A fighting robot carries a sloping front plate, and this piece joins the plate to the front rail. One is needed.

Heights are from the frame's underside, 8 mm above the floor; distances run forward from the rail's face, and x from the middle.

The rail offers M5 threads at x ±42, height 11, and 4 mm dowels standing 3 proud at x ±42, height 4.5. Its own button heads, 9.5 across and 2.75 high, stand at x ±29 and ±56.5, heights 6 and 29.

The plate is 2 mm thick and falls forward at 18°. Its underside starts 1.2 in front of the rail at height 21.5. Five M5 screws at 28 pitch pass square through it, 19.5 down the slope. The lip is 92 down the slope, and an opponent puts 54 N on it.

The robot is at its weight limit, so use no more metal than the screws need.

The plate needs support at five screws, not everywhere, so the mount is a comb: a 7.5 mm wall along the rail and five fingers, each 10 mm wide, reaching 25 mm forward. It is milled from 6061. The comb is cut from below, then the 18° top and its threads with the piece tilted in soft jaws.

The load at the lip acts 88.7 mm in front of the rail: 54 × 88.7 = 4.8 N m. Tipping about the lower edge, 11 mm below the two mounting screws, it pulls each with about 220 N. The dowels keep the mount in place and take the shear.

The mounting screws sit midway between fingers, in 18 mm gaps that clear their heads. Notches 3.5 mm deep in the back clear the rail's lower heads; the upper ones stand above the mount. The fingers are cut away 6 mm high underneath, which still leaves about 10 mm of thread for each plate screw.

The model, in FreeCAD:

```python
"""Wedge mount. A comb with a sloped top, one finger to each wedge screw; its back, y = 0, lies on the front rail.

Forward is -y, and z = 0 is the frame's underside; the constants that end in _Z count from the floor, 8 lower."""

import FreeCAD as App
import Part
from FreeCAD import Vector

SIDES = (1, -1)
PITCH = {3: 0.5, 4: 0.7, 5: 0.8, 6: 1.0, 8: 1.25}
CLEAR = {3: 3.4, 4: 4.5, 5: 5.5, 6: 6.6}
DOWEL_D = 4
DOWEL_SLIP = 0.05
AXLE_Z = 25.5  # height above the floor of the wheel axles, and of the middle of every rail
RAIL_H = 35
FRAME_Z = AXLE_Z - RAIL_H / 2
SADDLE_X = 56.5
WEDGE_ANGLE = 18
WEDGE_Z = 29.5
WEDGE_GAP = 1.2
WEDGE_SCREW_Y = 19.5
WEDGE_SCREWS = [28 * k for k in range(-2, 3)]
MOUNT_WALL, MOUNT_DEPTH, MOUNT_FINGER, MOUNT_R, MOUNT_RELIEF, MOUNT_TAP = 7.5, 25, 10, 3.5, 6, 11.5
MOUNT_NOTCH, MOUNT_NOTCHES = 3.5, ((20.5, 32), (SADDLE_X, 15))  # middle, length: room for the front rail's lower screw heads
MOUNT_SCREWS, MOUNT_SCREW_Z, MOUNT_DOWEL_Z = (-42, 42), 19, 12.5


def drill_depth(size, depth):
    """The tap drill goes two pitches past the thread."""
    return depth + 2 * PITCH[size]


def tap(shape, holes, size, depth):
    """Threads, which here come out under the fingers; each hole is its mouth and its way into the metal."""
    for mouth, way in holes:
        shape = shape.cut(Part.makeCylinder(size / 2, depth, mouth, way))
        shape = shape.cut(Part.makeCylinder((size - PITCH[size]) / 2, drill_depth(size, depth), mouth, way))
    return shape


MOUNT_SLOPE = App.Placement(Vector(0, -WEDGE_GAP, WEDGE_Z - FRAME_Z), App.Rotation(Vector(1, 0, 0), WEDGE_ANGLE))
MOUNT_TAPS = [(MOUNT_SLOPE.multVec(Vector(x, -WEDGE_SCREW_Y, 0)), MOUNT_SLOPE.Rotation.multVec(Vector(0, 0, -1))) for x in WEDGE_SCREWS]
MOUNT_L = WEDGE_SCREWS[-1] * 2 + MOUNT_FINGER


def slot(x, long, r, height):
    """An upright slot with round ends, its middle at x on the back."""
    a, b = x - long / 2 + r, x + long / 2 - r
    edges = [
        Part.LineSegment(Vector(a, -r, 0), Vector(b, -r, 0)).toShape(),
        Part.Arc(Vector(b, -r, 0), Vector(b + r, 0, 0), Vector(b, r, 0)).toShape(),
        Part.LineSegment(Vector(b, r, 0), Vector(a, r, 0)).toShape(),
        Part.Arc(Vector(a, r, 0), Vector(a - r, 0, 0), Vector(a, -r, 0)).toShape(),
    ]
    return Part.Face(Part.Wire(edges)).extrude(Vector(0, 0, height))


def mount_comb():
    wall = Part.makeBox(MOUNT_L, MOUNT_WALL, RAIL_H, Vector(-MOUNT_L / 2, -MOUNT_WALL, 0))
    fingers = [
        Part.makeBox(MOUNT_FINGER, MOUNT_DEPTH, RAIL_H, Vector(x - MOUNT_FINGER / 2, -MOUNT_DEPTH, 0))
        for x in WEDGE_SCREWS
    ]
    comb = wall.multiFuse(fingers).removeSplitter()
    corners = [
        e for e in comb.Edges
        if abs(e.CenterOfMass.y + MOUNT_WALL) < 1e-3 and abs(e.CenterOfMass.z - RAIL_H / 2) < 1e-3
    ]
    comb = comb.makeFillet(MOUNT_R, corners)
    for x, long in MOUNT_NOTCHES:
        for s in SIDES:
            comb = comb.cut(slot(s * x, long, MOUNT_NOTCH, RAIL_H))
    return comb


mount = mount_comb()
above = Part.makeBox(2 * MOUNT_L, 4 * MOUNT_DEPTH, 2 * RAIL_H, Vector(-MOUNT_L, -2 * MOUNT_DEPTH, 0))
mount = mount.cut(above.transformed(MOUNT_SLOPE.toMatrix()))
mount = mount.cut(Part.makeBox(MOUNT_L, MOUNT_DEPTH, MOUNT_RELIEF, Vector(-MOUNT_L / 2, -MOUNT_WALL - MOUNT_DEPTH, 0)))
mount = tap(mount, MOUNT_TAPS, 5, MOUNT_TAP)
for z, d in ((MOUNT_SCREW_Z, CLEAR[5]), (MOUNT_DOWEL_Z, DOWEL_D + DOWEL_SLIP)):
    for x in MOUNT_SCREWS:
        mount = mount.cut(Part.makeCylinder(d / 2, 2 * MOUNT_DEPTH, Vector(x, -MOUNT_DEPTH, z - FRAME_Z), Vector(0, 1, 0)))

result = mount.removeSplitter()
Part.show(result)
```
